We need a cover for the top, nose and upper sides of a worm gearbox. Coordinates: x from the gearbox's middle, y outward from the platform's centre, z from the floor.

The gearbox's top is at z 223 and its nose at y 426. Each side has M8 threads at x ±53, at (y, z) 401.5, 151 and 354, 198.5. Loose 4 mm plates lie on those faces, with M4 threads at 397, 202 and 407, 191. A 45 mm hub turns at 354, 151.

Side walls 3 mm thick, outer faces x ±60, end along (y, z) 297, 220; 328, 152; 361, 151; 361, 116; 429, 116. Their tabs carry M8 nuts under z 223 at x ±42, y 269.5, and cover the nose beyond x ±32 from z 50 to 83. The next cover meets this one at y 257, stepping out to y 267 between x ±27.

An oil plug, 24 mm across, sits in the nose at z 139 and must stay in view. A label takes 4.8 mm rivets at x ±21, z 100. There is no load but handling. Yearly need: 450.

A box corner would normally be welded. Here one 3 mm DC01 blank folds into top, nose and four side flaps. On each side a flap from the top and one from the nose meet in a 45° mitre that runs down to the shaft, with a gap of about 1 mm. The side flaps are folded first; the nose bend then closes both mitres.

The flaps continue the side walls at x ±60. M4 screws on both sides of each mitre pull the two flaps onto the plate behind, so the joint stays flush. Two M8 screws a side go on into the gearbox, one through each flap, and two more hold the top: six in all, in 9 mm holes.

The nose narrows between the walls' tabs. Its window is 45 mm wide at the top and tapers downward past the plug. Rivet holes are cut 5.1 mm, because the powder coat closes them to about 4.95. The top also has a tapered slot.

The model, in CadQuery:

```python
"""Hood."""

import math

import cadquery as cq

SHAFT_R, SHAFT_Z = 354, 151
SHEET, BEND_R = 3, 3
FOLD = SHEET + BEND_R  # from a square corner to the start of its bend
SEAM = 0.5
CLEAR = {3: 3.4, 4: 4.5, 5: 5.5, 6: 6.6, 8: 9, 10: 10.2}
RIVET_HOLE = 5.1
BOX_HALF = 72
BOX_CIRCLE = 95
SIDE_T = 60
TOP_Z = SHAFT_Z + BOX_HALF + SHEET
NOSE_R = SHAFT_R + BOX_HALF + SHEET
TAB_T = 32  # the side walls' tabs reach in to here
NOSE_TAB = (50, 83)
TOP_SCREW_T = 42
HOOD_SCREW_R = 269.5
SHAFT_OPENING = 30
FLAP_R, FLAP_TIP, FLAP_Z, FLAP_HEEL = 298, (329, SHAFT_Z + 1), 117, 362
NOSE_WINDOW = [(0, 116, 9), (22.5, 150, 6), (22.5, 178, 2), (-22.5, 178, 2), (-22.5, 150, 6)]
TOP_SLOT = (34, 23, 25)
HOOD_SLOT_R = 338
TOP_SEAM = [(56.5, 257), (33, 257), (27, 267)]
MITRE_SCREWS = [(43, 51), (53, 40)]  # from the shaft
LABEL_Z = 100
LABEL_RIVET = 21


def both(half):
    """The corners of a symmetric outline from those of its right half."""
    return [*half, *[(-p[0], *p[1:]) for p in reversed(half)]]


def outline(corners):
    """A sketch through corners (x, y) or (x, y, radius)."""
    points = [p[:2] for p in corners]
    sketch = cq.Sketch().polygon([*points, points[0]])
    for x, y, radius in (p for p in corners if len(p) > 2):
        sketch = sketch.reset().vertices(cq.selectors.NearestToPointSelector((x, y, 0))).fillet(radius)
    return sketch.reset()


def top_slot(r):
    wide, narrow, length = TOP_SLOT
    return outline(both([(wide, r, 3), (narrow, r + length, 3)]))


def bend(plane, centre, length):
    """A quarter bend about centre, between the plane's x and y directions, extruded along its normal."""
    c = math.sqrt(0.5)
    return (
        cq.Workplane(plane, origin=centre)
        .moveTo(BEND_R, 0)
        .lineTo(FOLD, 0)
        .threePointArc((FOLD * c, FOLD * c), (0, FOLD))
        .lineTo(0, BEND_R)
        .threePointArc((BEND_R * c, BEND_R * c), (BEND_R, 0))
        .close()
        .extrude(length)
    )


NOSE_FACE = cq.Plane(origin=(0, NOSE_R, 0), xDir=(-1, 0, 0), normal=(0, 1, 0))
TOP_FACE = cq.Plane(origin=(0, 0, TOP_Z), xDir=(1, 0, 0), normal=(0, 0, 1))

half, nose, brow, wide = SIDE_T - FOLD, NOSE_R - FOLD, TOP_Z - FOLD, SIDE_T - SHEET - SEAM

top = (
    cq.Workplane(TOP_FACE)
    .polyline(both([*TOP_SEAM[::-1], (wide, FLAP_R - SHEET), (half - 2, FLAP_R - SHEET), (half - 2, FLAP_R),
                    (half, FLAP_R), (half, nose - SHEET), (half - SHEET, nose)]))
    .close()
    .extrude(-SHEET)
    .pushPoints(both([(TOP_SCREW_T, HOOD_SCREW_R)]))
    .hole(CLEAR[8], SHEET)
    .cut(cq.Workplane(TOP_FACE).placeSketch(top_slot(HOOD_SLOT_R)).extrude(-SHEET))
)

front = (
    cq.Workplane(NOSE_FACE)
    .placeSketch(outline(both([(TAB_T - SEAM, NOSE_TAB[0]), (TAB_T - SEAM, NOSE_TAB[1] + SEAM, 2),
                               (half, NOSE_TAB[1] + SEAM), (half, FLAP_Z - SHEET), (half - 6, FLAP_Z - SHEET),
                               (half - 6, FLAP_Z), (half, FLAP_Z), (half, brow - SHEET), (half - SHEET, brow)])))
    .extrude(-SHEET)
    .cut(cq.Workplane(NOSE_FACE).placeSketch(outline(NOSE_WINDOW)).extrude(-SHEET))
    .cut(
        cq.Workplane(NOSE_FACE)
        .pushPoints(both([(LABEL_RIVET, LABEL_Z)]))
        .circle(RIVET_HOLE / 2)
        .extrude(-SHEET)
    )
)

# on each side, a flap from the top and one from the nose meet in a mitre that runs to the shaft
openings = (
    cq.Workplane("YZ", origin=(SIDE_T - SHEET, SHAFT_R, SHAFT_Z))
    .circle(SHAFT_OPENING)
    .extrude(SHEET)
    .pushPoints([(BOX_CIRCLE / 2, 0), (0, BOX_CIRCLE / 2)])
    .circle(CLEAR[8] / 2)
    .extrude(SHEET)
    .pushPoints(MITRE_SCREWS)
    .circle(CLEAR[4] / 2)
    .extrude(SHEET)
)
side = (
    cq.Workplane("YZ", origin=(SIDE_T - SHEET, 0, 0))
    .polyline([(FLAP_R, brow), FLAP_TIP, (SHAFT_R - 0.7, SHAFT_Z), (nose - SHEET, brow - 2.3), (nose - SHEET, brow)])
    .close()
    .polyline([(nose, brow - SHEET), (nose - 2.3, brow - SHEET), (SHAFT_R + 0.7, SHAFT_Z), (FLAP_HEEL, SHAFT_Z),
               (FLAP_HEEL, FLAP_Z), (nose, FLAP_Z)])
    .close()
    .extrude(SHEET)
    .cut(openings)
    .union(bend("XZ", (half, nose - SHEET, brow), nose - SHEET - FLAP_R))
    .union(bend("XY", (half, nose, FLAP_Z), brow - SHEET - FLAP_Z))
)

hood = (
    top.union(bend("YZ", (SHEET - half, nose, brow), 2 * (half - SHEET)))
    .union(front)
    .union(side)
    .union(side.mirror("YZ"))
)

result = hood
```
